The copper coils of a 400 V servo motor must be kept off the steel of their slots.

- The steel stack is 58 mm long. Measured from the shaft axis, each slot opens 2.4 mm wide at radius 18.7 mm, widens to the tooth sides at 19.7 mm, and follows two teeth 5.4 mm wide, set 30° apart, out to 32.5 mm. Its back rises to a shallow peak at 33.65 mm.
- Moulded caps, as wide as the teeth and 2.2 mm high, continue the teeth at both ends. Leave no bare steel at that joint.
- A needle 1.7 mm thick then lays 0.6 mm wire through the slot mouth.
- Temperature up to 130 °C; the slot is potted later.
- 240,000 a year, twelve in each motor.

Every tenth of a millimetre here costs room for copper, so the liner is a single film that follows the slot wall. Polyester, 0.25 mm thick, insulates the coil and stands up by itself while the needle works.

The blank is cut flat on a steel-rule die and creased five times: at both tooth shoulders, at both tooth roots and at the peak of the back. The inside radius is 0.3 mm, so the film lies close in the corners. Its two lips cover the undersides of the tooth tips and end at the slot mouth. About 2.1 mm stays open there for the 1.7 mm needle.

At 61.4 mm long it stands 1.7 mm out of the stack at each end. It laps the sides of the 2.2 mm caps without passing them, which covers the joint between cap and steel.

CAD program (build123d, mm):

```python
"""Slot liner. Covers all the iron of a slot, and laps the end insulators."""

import math
from build123d import *

SLOTS, LAYERS, LAYER_T = 12, 116, 0.5
STACK_L = LAYERS * LAYER_T
STATOR_BORE = 36
TOOTH_W = 5.4
SHOE_R = 19.7
SHOE_TIP = 0.7
YOKE_R = 32.5
SLOT_MOUTH = 2.4
SLOT_ANGLE = 360 / SLOTS
LINER_T, LINER_R, LINER_OUT = 0.25, 0.3, 1.7


def polar(radius, angle):
    return radius * math.cos(math.radians(angle)), radius * math.sin(math.radians(angle))


def rotated(x, y, angle):
    return polar(math.hypot(x, y), math.degrees(math.atan2(y, x)) + angle)


def outline(corners, plane=Plane.XY):
    """A polygon through (u, v) or (u, v, corner radius)."""
    with BuildSketch() as s:
        Polygon(*[c[:2] for c in corners], align=None)
        for radius in {c[2] for c in corners if len(c) == 3}:
            rounded = [c[:2] for c in corners if c[2:] == (radius,)]
            fillet([v for v in s.vertices() if any(math.dist((v.X, v.Y), c) < 1e-6 for c in rounded)], radius)
    return plane * s.sketch


def mirrored(half):
    """An outline from its half on one side of x."""
    return [*half, *[(x, -y, *r) for x, y, *r in half[::-1] if y]]


def inset(path, depth):
    """An open path of straight lines, moved so far to its right."""
    ways = [(Vector(b) - Vector(a)).normalized() for a, b in zip(path, path[1:])]
    rights = [Vector(way.Y, -way.X) for way in (ways[0], *ways, ways[-1])]
    return [tuple(Vector(p) + (a + b) * (depth / (1 + a.dot(b))))[:2] for p, a, b in zip(path, rights, rights[1:])]


SLOT_WALL = mirrored([(STATOR_BORE / 2 + SHOE_TIP, SLOT_MOUTH / 2), *[rotated(r, -TOOTH_W / 2, SLOT_ANGLE / 2) for r in (SHOE_R, YOKE_R)],
                      (YOKE_R / math.cos(math.radians(SLOT_ANGLE / 2)), 0)])
LINER_L = STACK_L + 2 * LINER_OUT

creased = lambda path, radius: [path[0], *[(*corner, radius) for corner in path[1:-1]], path[-1]]
with BuildPart() as p:
    extrude(outline(creased(SLOT_WALL, LINER_R + LINER_T) + creased(inset(SLOT_WALL, LINER_T), LINER_R)[::-1]), amount=LINER_L, dir=(0, 0, 1))

result = p.part
```
